Phones and keys lie on a quartz pane, 270 x 196 x 3, and must get UV-C from below too. Design the support that holds the pane over the lower lamp. Between them goes a rubber frame, 12 wide and 1.5 thick. The chamber is 272 wide and 198.5 deep, with 1 mm radii where its floor meets the side walls. Measured from that floor, the pane's top belongs at 56. The lamp is 16 in diameter and 212 long, lies across the chamber with its axis at 18, 26 in front of the rear plate, and is pulled out rearward together with that plate. The pane weighs 3.4 N and carries 10 N. Output is 200 a year.

Light and lamp access shape this part. It is a table of 1.5 mm 304 stainless, laser cut, folded and passivated, which stands on the chamber's floor without fasteners and slides out to the rear for cleaning.

The height is 56 − 3 − 1.5 = 51.5. Walls fold down at the front and both sides; the rear stays open, so that the lamp can leave. At 269 wide it clears the floor's corner radii.

The top has 46 slots, 8 wide at a pitch of 11, in two rows. They open about 60% of the area to the lamp and leave bars of 3 mm. A bridge 4 mm wide between the rows halves the bars' length and keeps them from twisting. A solid border of about 9 mm takes the rubber frame, through which the 13.4 N reaches the walls.

The model, in build123d:

```python
"""UV rack, drawn upside down: its top is z = 0, its walls rise to z = 51.5, and its front is at -y.
The z values below count from the middle of the chamber's opening, 130 above the chamber's floor."""

import math
from build123d import *

SKIN, SKIN_R = 1.5, 2  # the rack's sheet and its inside bend radius; the wall in front of the chamber is SKIN thick too
LINER_R = 1
CORNER_GAP = 0.2  # only for trays with four walls; this rack's front corners stay open by about 2.8
STOP_T = 1.5
UV_LINER_W = 272
UV_FLOOR_Z = -130
UV_BACK_Y = 200
PANE_Z = -74
PANE_T = 3
GRID_Z, GRID_SLOT, GRID_PITCH = PANE_Z - PANE_T - STOP_T, 8, 11  # the rack under it


def wall(plane, points, thickness):
    """A flat wall on plane, its thickness along the plane's normal."""
    with BuildSketch(plane) as outline:
        Polygon(*points, align=None)
    extrude(outline.sketch, amount=thickness, dir=plane.z_dir)


def oblong(x0, x1, y0, y1):
    return [(x0, y0), (x1, y0), (x1, y1), (x0, y1)]


def bend(plane, start, end, angle, thickness, radius):
    """Bends a wall's edge (the metal on its left) toward the plane's normal. Gives the next wall's plane: its origin mid-edge, y away from the bend."""
    a, b = plane.from_local_coords(start), plane.from_local_coords(end)
    edge = Plane((a + b) / 2, a - b, plane.z_dir)
    axis = Axis(edge.origin + edge.z_dir * (thickness + radius if angle > 0 else -radius), edge.x_dir * math.copysign(1, angle))
    with BuildSketch(Plane(edge.origin, edge.x_dir, -edge.y_dir)) as cut_edge:
        Rectangle((a - b).length, thickness, align=(Align.CENTER, Align.MIN))
    revolve(cut_edge.sketch, axis, abs(angle))
    turned = lambda way: way.rotate(Axis((0, 0, 0), axis.direction), abs(angle))
    return Plane(axis.position + turned(edge.origin - axis.position), edge.x_dir, turned(edge.z_dir))


def flange(plane, start, end, angle, flat, thickness, radius, wider=0):
    """A bend and a square flange with this much flat; wider closes the corners of a box."""
    leg = bend(plane, start, end, angle, thickness, radius)
    half = math.dist(start, end) / 2 + wider
    wall(leg, oblong(-half, half, 0, flat), thickness)
    return leg


def tray(plane, width, length, heights, thickness, radius):
    """A folded tray, by its outside sizes; heights are those of the walls at -y, +x, +y and -x (0 for none). Gives the walls' planes."""
    edge = thickness + radius
    insets = [edge * bool(height) for height in heights]
    corners = oblong(-width / 2 + insets[3], width / 2 - insets[1], -length / 2 + insets[0], length / 2 - insets[2])
    wall(plane, corners, thickness)
    wider = (radius - CORNER_GAP) * all(heights)
    return [flange(plane, a, b, 90, height - edge, thickness, radius, wider) for a, b, height in zip(corners, corners[1:] + corners[:1], heights) if height]


def window(plane, width, height, radius, points=((0, 0),), reach=4):
    """Windows with round corners through the wall that lies on plane; slots where the radius is half the width."""
    with BuildSketch(plane) as openings:
        with Locations(*points):
            if 2 * radius < min(width, height):
                RectangleRounded(width, height, radius)
            else:
                SlotOverall(max(width, height), min(width, height), rotation=90 * (height > width))
    extrude(openings.sketch, amount=reach, both=True, mode=Mode.SUBTRACT)


width, depth, height = UV_LINER_W - 2 * (LINER_R + 0.5), UV_BACK_Y - SKIN - 1, GRID_Z - UV_FLOOR_Z
with BuildPart() as rack:
    tray(Plane.XY, width, depth, (height, height, 0, height), SKIN, SKIN_R)
    window(Plane.XY, GRID_SLOT, depth / 2 - 11, GRID_SLOT / 2, [(k * GRID_PITCH, way * (depth / 4 - 3.5)) for k in range(-11, 12) for way in (-1, 1)])

result = rack.part
```
